Sixty mobile robots a year need a plate at the tail for switches, charging and cooling air. It lies in a recess of 151 × 85 mm, on a ledge 3 mm wide all round and four M4 inserts at 138 × 72 mm. From its middle, seen from outside, it carries a 60 mm fan at (−34, 0) with holes 50 mm square, a 57 mm bore and blades that start 3.5 mm behind the plate, a 16 mm reset button at (48, 16), a 16 mm charge socket at (36, −18) and a rocker switch at (18, 16). The switch has a cut-out of 28.5 × 22 mm and snaps into a panel 1 to 3 mm thick. Hands push the buttons and pull the plug daily; no finger may reach the fan. Indoor use.

Everything on this plate is a hole in one plane, so it is laser-cut from flat sheet, deburred and powder coated, with no bend and no tool. Two millimetres of 5052 aluminium suits the switch's snaps and carries the push on buttons and plug to the ledge, and the plug's pull to the four screws.

The outline is 150 × 84 mm, which leaves 0.5 mm all round in the recess. The round cut-outs are 16.2 mm, and the switch gets 0.2 mm more in length.

The fan's guard is cut into the same sheet, which saves a bought grille. Seven slots, 4 mm high, keep a finger and its tip from the blades. They lie 8 mm apart, so 4 mm bars remain between them, and their lengths follow the fan's 57 mm bore, so they open only where air passes. The fan hangs behind on four 4.5 mm holes.

The blades set the slots' height, as they start 3.5 + 2 = 5.5 mm behind the plate's face. For a slot over 4 and up to 6 mm, ISO 13857 asks for 10 mm to the blades, so slots of 5 mm would miss it by 4.5 mm. For 4 mm, 2 mm is enough, and the powder coat only narrows the slots. The price is air: its opening is a fifth smaller than with slots of 5 mm.

CAD program (build123d, mm):

```python
"""Rear panel."""

import math
from build123d import *

REAR_SIZE = (150, 84)
REAR_T = 2
REAR_HOLES = (138, 72)
RESET_AT, SWITCH_AT, SOCKET_AT, FAN_AT = (48, 16), (18, 16), (36, -18), (-34, 0)
CLEAR = {3: 3.4, 4: 4.5, 6: 6.6}
RESET_D = 16
SWITCH_CUT = (28.5, 22)
SOCKET_D = 16
FAN_PITCH = 50
FAN_BORE = 57


def grid(size, at=(0, 0)):
    """The corners of a rectangle."""
    return [(at[0] + i * size[0] / 2, at[1] + j * size[1] / 2) for j in (-1, 1) for i in (-1, 1)]


FAN_SCREWS = grid((FAN_PITCH, FAN_PITCH), FAN_AT)

with BuildPart() as panel:
    with BuildSketch():
        RectangleRounded(*REAR_SIZE, 3)
        with Locations(*grid(REAR_HOLES), *FAN_SCREWS):
            Circle(CLEAR[4] / 2, mode=Mode.SUBTRACT)
        with Locations(RESET_AT):
            Circle(RESET_D / 2 + 0.1, mode=Mode.SUBTRACT)  # 16.2, IEC 60947-5-1
        with Locations(SOCKET_AT):
            Circle(SOCKET_D / 2 + 0.1, mode=Mode.SUBTRACT)  # GX16
        with Locations(SWITCH_AT):
            Rectangle(SWITCH_CUT[0] + 0.2, SWITCH_CUT[1], mode=Mode.SUBTRACT)
        for v in range(-24, 25, 8):  # vent slots; if over 4 high, a fingertip could reach the blades
            with Locations((FAN_AT[0], FAN_AT[1] + v)):
                SlotOverall(round(2 * math.sqrt((FAN_BORE / 2) ** 2 - v * v)), 4, mode=Mode.SUBTRACT)
    extrude(amount=REAR_T)

result = panel.part
```
